Under the lid of a pool robot sits a block of float foam, and it needs a cover that holds it there and looks tidy when the lid is open.

With the lid shut, x forward from the robot's mid-length and z up from the floor, the lid's underside lies at about z = 193 at x = -3, 187 at x = 35 and 164 at x = 116, and some 2 mm lower toward the sides. Two lid bosses, 6.4 mm across with 2.4 mm pilots, come down at x = 35, y = ±62 to z = 178. Nothing may hang below the plane z = 180 - 0.194x, because the filter is lifted out past it. Lid ribs limit you to x = 120 and, at their tightest, close under the lid at x = 8, to y = ±100.44. The foam pushes up with under 2 N. Wet, chlorinated, handled daily. Yearly need: 30,000.

The filter's path leaves only 5 to 14 mm under the lid, so this becomes a shallow tray whose floor lies exactly in the limiting plane. That gives the foam all the depth there is. Floor and walls are 2 mm thick, and the walls' upper edge follows the lid's underside with 0.1 mm to spare, so that no gap shows but four small notches.

The load is next to nothing, so ABS is chosen for its looks and stiffness, and two screws are enough. Each sits in a boss 11 mm across with a 6.6 mm well, so its head stays above the plane and cannot catch the filter. In plan the tray is 119 x 199 mm with 8 mm corners. Its draft widens it to y = ±99.91 at the upper edge, which leaves 0.53 mm beside the ribs at x = 8. A tray 200 mm wide would leave only 0.03 mm, and two mouldings of this size vary by more. Inside corners have a 1 mm radius. It is moulded with its open side to one half of the tool and needs no slides.

The tray must drain and vent. Through the 0.1 mm gap at its upper edge alone, some 45 cm³ ahead of the foam would hold water or air: air there lifts the robot with 0.4 N, and water stays in it after use. So two 5 mm holes go through the floor at the front corners, where it is lowest with the lid shut, and the upper edge has four notches, some 10 mm long and 2 mm deep. Two are in the rear wall. That edge is the highest with the lid shut, and that wall the lowest with the lid open. The foam ends at x = 80 and leaves under 1 mm at each side there, too little to rely on, so the other two notches are in the side walls at its front and serve the room ahead of it directly. The lid's underside is some 2 mm higher in the middle, where about 1 cm³ of air stays and lifts with 0.01 N. Neither holes nor notches need a slide.

CAD program (CadQuery, mm):

```python
"""Lid panel."""

import math
import cadquery as cq

WALL = 2.5
DRAFT = 0.6  # degrees, on walls, bosses and wells
THIN_COVE = 1
TILT, RIM_Z = 6.3, 140.3
HALF_L, HALF_W, END_R, CORNER_R = 179, 173, 800, 54
TRIM_W = 28
CROWN_X, CROWN_Z, CROWN_R, FLANK_SLOPE, EDGE_W, SHOULDER = -52, 199, 2500, 0.85, 27.2, 6
PANEL_X0, PANEL_X1, PANEL_HALF, PANEL_Z, PANEL_SCREW = -3, 116, 99.5, 180, (35, 62)  # PANEL_HALF: its draft adds 0.41, and the lid's ribs stand at 100.44
DRAIN, DRAIN_D = (110, 90.5), 5  # in the floor's lowest corners
NOTCHES, NOTCH_H = ((-4, 0, 25, 35), (77, 87, 96, 101)), 2  # x0, x1, y0, y1: through the rear wall, and through the side wall at the foam's front
LIFT_LEAN = 11
SLOPE = math.tan(math.radians(TILT))


def tan(degrees):
    return math.tan(math.radians(degrees))


def prism(x0, x1, y0, y1, start, end, r=0, inset=0.0):
    """A block with rounded corners, true to size at start; it widens by the draft toward end."""
    sections = []
    for z in (start, end):
        grow = (z - start) * tan(DRAFT) - inset
        section = cq.Sketch().rect(x1 - x0 + 2 * grow, y1 - y0 + 2 * grow)
        if r:
            section = section.vertices().fillet(r + grow).reset()
        sections.append(section.moved(cq.Location(cq.Vector((x0 + x1) / 2, (y0 + y1) / 2, z))))
    return cq.Workplane("XY").placeSketch(*sections).loft(ruled=True)


def peg(u, v, d, start, end, draft=DRAFT):
    """A round boss or hole, d across at start; it narrows by the draft toward end."""
    length = abs(end - start)
    base, way = cq.Vector(u, v, start), cq.Vector(0, 0, end - start)
    if draft:
        solid = cq.Solid.makeCone(d / 2, d / 2 - length * tan(draft), length, base, way)
    else:
        solid = cq.Solid.makeCylinder(d / 2, length, base, way)
    return cq.Workplane(obj=solid)


def pair(shape):
    """The feature on the left side, and its mirror image on the right."""
    return shape.mirror("XZ", union=True)


def rim(x, w=0.0):
    return RIM_Z - SLOPE * x + w


def dome_z(x, y):
    """The height of the lid's upper face: a long crown that blends into sloping flanks."""
    run = x - CROWN_X
    crown = CROWN_Z - run * run * (0.0013 - 1.1e-6 * run) - y * y / (2 * CROWN_R)
    far, side = HALF_L - END_R, HALF_W - CORNER_R
    u, v = math.hypot(abs(x) - far, min(abs(y), side)) - (END_R - CORNER_R), abs(y) - side
    inside = CORNER_R - TRIM_W - (math.hypot(max(u, 0), max(v, 0)) + min(max(u, v), 0))
    flank = rim(x, EDGE_W) + FLANK_SLOPE * inside
    return (crown + flank - math.hypot(crown - flank, SHOULDER)) / 2


def dome(under):
    """All that lies under the lid's upper face, from so far inside it."""
    def spot(x, y):
        normal = cq.Vector(dome_z(x - 2, y) - dome_z(x + 2, y), dome_z(x, y - 2) - dome_z(x, y + 2), 4).normalized()
        return cq.Vector(x, y, dome_z(x, y)) - normal * under
    xs = [-160, -152, -144, -135, -125, -113, -100, -80, -55, -28, 0, 28, 55, 80, 100, 113, 125, 135, 144, 152, 160]
    ys = [-154, -146, -138, -130, -122, -114, -106, -96, -82, -60, -30, 0, 30, 60, 82, 96, 106, 114, 122, 130, 138, 146, 154]
    face = cq.Face.makeSplineApprox([[spot(x, y) for x in xs] for y in ys], tol=0.03, minDeg=3, maxDeg=3)
    return cq.Solid.extrudeLinear(face, cq.Vector(0, 0, -90))


def belly(x, up=0.0):
    """The lowest that anything under the lid may reach, for the filter to pass the open lid."""
    return PANEL_Z - x * tan(LIFT_LEAN) + up


def over_belly(up=0.0):
    return (
        cq.Workplane("XZ")
        .polyline([(-60, belly(-60, up)), (160, belly(160, up)), (160, 230), (-60, 230)])
        .close()
        .extrude(160, both=True)
    )


def make_lid_panel():
    """A tray under the lid that holds its float; it is kept shallow so that the filter passes it"""
    x, y = PANEL_SCREW
    plan = (PANEL_X0, PANEL_X1, -PANEL_HALF, PANEL_HALF)
    panel = prism(*plan, 150, 200, r=8).intersect(over_belly()).intersect(dome(WALL + 0.1))
    panel = panel.cut(prism(*plan, 149, 201, r=8, inset=2).intersect(over_belly(2)))
    panel = panel.union(pair(peg(x, y, 11, belly(x, 5), 165, -DRAFT).intersect(over_belly(1))))

    # coves around the floor and at the feet of the bosses
    middle = (PANEL_X0 + PANEL_X1) / 2
    panel = (
        panel.faces(cq.selectors.NearestToPointSelector((middle, 0, belly(middle, 2))))
        .edges()
        .fillet(THIN_COVE)
    )

    panel = panel.cut(pair(peg(x, y, 6.6, belly(x, 3.2), 165, -DRAFT)))
    panel = panel.cut(pair(peg(x, y, 3.2, belly(x, 6), belly(x, 2), 0)))

    # drain holes, and notches in the upper edge that let air out and water through
    panel = panel.cut(pair(peg(*DRAIN, DRAIN_D, belly(DRAIN[0], 4), belly(DRAIN[0], -2), 0)))
    roof = dome(WALL + 0.1 + NOTCH_H)
    for n in NOTCHES:
        panel = panel.cut(pair(prism(*n, 165, 200).cut(roof)))
    return panel


result = make_lid_panel()
```
